A toy solar rover has one of these on each side. It carries both axles and holds the platform and the cross wall together, pushed on by a child without tools. Datum: centre of the front axle with the rover on its wheels; y rearward, z up.

- Axles: plain, 2 mm, turning freely at y = 0 and 55, z = 0. The front one's height under load sets a gear mesh.
- Platform: 2.5 thick, mid-plane at z = 8.25, from y = -21.5 to 74. Tabs 2.5 long stand out toward the plate: 10 wide at y = 0 and 55, 7 wide at y = 27.5.
- Cross wall: 2.5 thick, centred at y = 27.5, lowered from above. Its arms pass out through the plate with their lower edge at z = 24.
- Panel shelves rest over the plate at z = 39.5.
- Floor at z = -15; stay 3 mm clear of it.
- Worst load: 21 N upward from the rear axle.
- 40,000 a year.

Everything that meets this plate is flat or a plain axle, so one laser-cut outline in 2.5 mm plywood does the work, and the same piece serves both sides.

A 9 mm high rail follows the platform. Round lobes of 7 mm radius drop from it to the axles and end 11.75 mm above the floor. The holes are 2.2 mm, for 0.2 mm of running clearance. Their centres lie 0.1 mm below the axle line, because the rover's weight brings the top of each hole down on its axle. There 21 N over 2 x 2.5 mm is 4.2 MPa, with 6 mm of wood above, up to the platform's slot.

The end slots are 9.9 x 2.4 mm and grip their tabs all round. The middle one is longer than its tab and grips only the thickness. An 18 mm wide post rises to the shelves. Its open slot, 2.4 mm wide and 15.5 mm deep, takes the cross wall and has 0.3 mm lead-ins at the mouth.

The model, in build123d:

```python
"""Side plate, drawn flat: x runs rearward and y up. Origin: over the front axle, level with the middle of the platform (the deck).
Heights named _Z, _TOP and _MID are taken from the floor."""

from build123d import *

PLY = 2.5  # set to each batch of sheet as measured; every slot follows it
GRIP = 0.1  # a fixed slot is this much smaller than its tab; a trial joint sets the kerf for each batch
TAB = 10
TAB_LEAD = 0.3  # chamfer at the mouth of the open slot
WHEEL_R = 15
AXLE_Z = WHEEL_R
WHEELBASE = 55
AXLE_D = 2
AXLE_HOLE = 2.2
HOLE_Z = AXLE_Z - (AXLE_HOLE - AXLE_D) / 2  # the rover's weight lays the top of each hole on its axle
NOSE_Y, TAIL_Y = -21.5, 74
DECK_TOP = 24.5
DECK_MID = DECK_TOP - PLY / 2
RAIL_H, RAIL_R = 9, 1.5
LOBE_R = 7  # carries the axle hole
POST_Y, POST_W, POST_TOP = WHEELBASE / 2, 18, 54.5
MID_SLOT, MID_SLOT_R = 9, 1
BRACKET_Z = 39

with BuildPart() as plate:
    with BuildSketch() as outline:
        with Locations((NOSE_Y, 0)):
            Rectangle(TAIL_Y - NOSE_Y, RAIL_H, align=(Align.MIN, Align.CENTER))
        fillet(outline.vertices(), RAIL_R)
        with Locations((0, -RAIL_H / 2), (WHEELBASE, -RAIL_H / 2)):
            Circle(LOBE_R)
        with Locations((POST_Y, 0)):
            Rectangle(POST_W, POST_TOP - DECK_MID, align=(Align.CENTER, Align.MIN))
            RectangleRounded(MID_SLOT, PLY - GRIP, MID_SLOT_R, mode=Mode.SUBTRACT)
        with Locations((POST_Y, BRACKET_Z - DECK_MID)):
            Rectangle(PLY - GRIP, POST_TOP - BRACKET_Z, align=(Align.CENTER, Align.MIN), mode=Mode.SUBTRACT)
        chamfer(outline.vertices().group_by(Axis.Y)[-1].sort_by(Axis.X)[1:3], TAB_LEAD)  # leads the cross wall in
        with Locations((0, 0), (WHEELBASE, 0)):
            Rectangle(TAB - GRIP, PLY - GRIP, mode=Mode.SUBTRACT)
            with Locations((0, HOLE_Z - DECK_MID)):
                Circle(AXLE_HOLE / 2, mode=Mode.SUBTRACT)
    extrude(amount=PLY)

result = plate.part
```
